A right-angle gear motor stands in a channel-shaped arm and drives a spindle by a toothed belt. Design the mount that holds it and lets the belt be tightened. Distances run along the arm from the spindle.

- Gearhead: 76 mm square, centred at 114 mm, four M5 holes 12 mm deep on a 56 mm square, in its underside.
- Arm floor: 4 mm thick, flat for 81 mm across. It has four slots, 11.5 × 5.5 mm and lengthways, at 128 and 186 mm, 28 mm each side of the middle.
- Clamping is done from below, with M5 × 10 screws and 1 mm washers, once the belt is on. Nearer the spindle, a hood of 119 mm radius hides the floor from below.
- The belt pulls toward the spindle with up to 1,240 N, 104.5 mm above the floor's upper face.
- Warm, greasy air. 400 a year.

The motor's own screws would lie partly under the hood, so motor and clamping get separate holes in a sliding plate. It is 304, 119 × 76 × 6 mm, laser-cut, and narrow enough for the 81 mm flat of the floor.

Four M5 × 16 flush screws hold the gearhead from below. Their heads sink into the plate, so it slides freely on the floor. Four tapped M5 holes over the slots take the clamp screws, which grip 10 − 1 − 4 = 5 mm of the 6. The slots give 3 mm of travel each way.

At 1,240 N the belt tries to tip the plate over its front edge with 130 N·m. The rear screws, 110 mm from that edge, see about 480 N each. Tightened to about 4.5 kN, four screws hold 4 × 4,500 × 0.15 = 2,700 N by friction, so the plate doesn't creep.

The part in CadQuery (millimetres):

```python
"""Motor plate. x runs along the arm from the spindle, z up from the underside of the arm's floor."""

import cadquery as cq

BEAM_T = 4
MOTOR_X = 114
MOTOR_BOLTS = 56
MOTOR_PLATE_T, MOTOR_CLAMPS = 6, [(x, y) for x in (128, 186) for y in (-28, 28)]  # clear of the hood, for a driver from below


def square_of(pitch, u=0, v=0):
    return [(u + a * pitch / 2, v + b * pitch / 2) for a in (-1, 1) for b in (-1, 1)]


MOTOR_HOLES = square_of(MOTOR_BOLTS, MOTOR_X)


def make_motor_plate():
    x0, x1 = MOTOR_X - 38, MOTOR_CLAMPS[-1][0] + 9
    return (
        cq.Workplane("XY", origin=(x0, 0, BEAM_T))
        .box(x1 - x0, 2 * 38, MOTOR_PLATE_T, centered=(False, True, False))
        .edges("|Z")
        .fillet(4)
        .faces("<Z")
        .workplane(origin=(0, 0, BEAM_T))
        .pushPoints(MOTOR_CLAMPS)
        .hole(5)
        .pushPoints(MOTOR_HOLES)
        .cskHole(5.5, 2 * 1.12 * 5, 90)  # Seat of an ISO 10642 head.
    )


result = make_motor_plate()
```
